- Job: steady the four legs of a turbomolecular pump where they enter its floor pedestal. Their weight rests on a second support lower down.
- Datum: the pedestal's axis and the upper rim of its steel shell, which is 294 mm inside.
- Legs: upright, 31.9 mm in diameter, at x ±89 and y ±80 mm. All four are already fixed in the pump's base.
- The lower support holds each leg sideways 42 mm below the rim. Its upper face is 37 mm below the rim.
- The pump's oil cup, 130 mm across, hangs above the pedestal and must come down through the middle at an overhaul.
- Worst load: if the rotor seizes, each leg pushes sideways at the rim with 13.2 kN and bends with 1.1 kN m.
- Clean indoor room, 10 to 35 °C.
- 120 a year.

The seized rotor sets the thickness. About the lower support, each leg presses on this plate with (1,100 N m + 13.2 kN x 0.042 m) / 0.037 m = 45 kN. On a 32 mm hole in 10 mm of steel that is 45,000 / (32 x 10) = 140 MPa, and S235 yields at 235. A 5 mm plate would be past its yield.

The plate is a laser-cut disc of 294 mm, welded flush into the shell. Its 140 mm opening lets the oil cup through with 5 mm to spare all round, and still leaves 34 mm of steel to each leg hole.

The leg holes are bored to 32 mm after welding, in line with the lower support. Each leg has only 0.05 mm of play all round, and welding would pull finished holes out of place. Powder coating keeps rust off, and the bores are masked so that paint doesn't fill that play.

The part in CadQuery (millimetres):

```python
"""Pedestal top. Its origin is on the pedestal's axis, on the plate's underside, 10 mm below the shell's rim; z runs up."""

import cadquery as cq


def corners(x, y):
    return [(x / 2, y / 2), (-x / 2, y / 2), (-x / 2, -y / 2), (x / 2, -y / 2)]


PEDESTAL_BORE = 294
PEDESTAL_TOP_T = 10
CUP_WAY = 140
LEG_OUTSIDE, LEGS = 32, corners(178, 160)

result = (
    cq.Workplane("XY")
    .circle(PEDESTAL_BORE / 2)
    .circle(CUP_WAY / 2)
    .extrude(PEDESTAL_TOP_T)
    .cut(
        cq.Workplane("XY")
        .pushPoints(LEGS)
        .circle(LEG_OUTSIDE / 2)
        .extrude(PEDESTAL_TOP_T)
    )
)
```
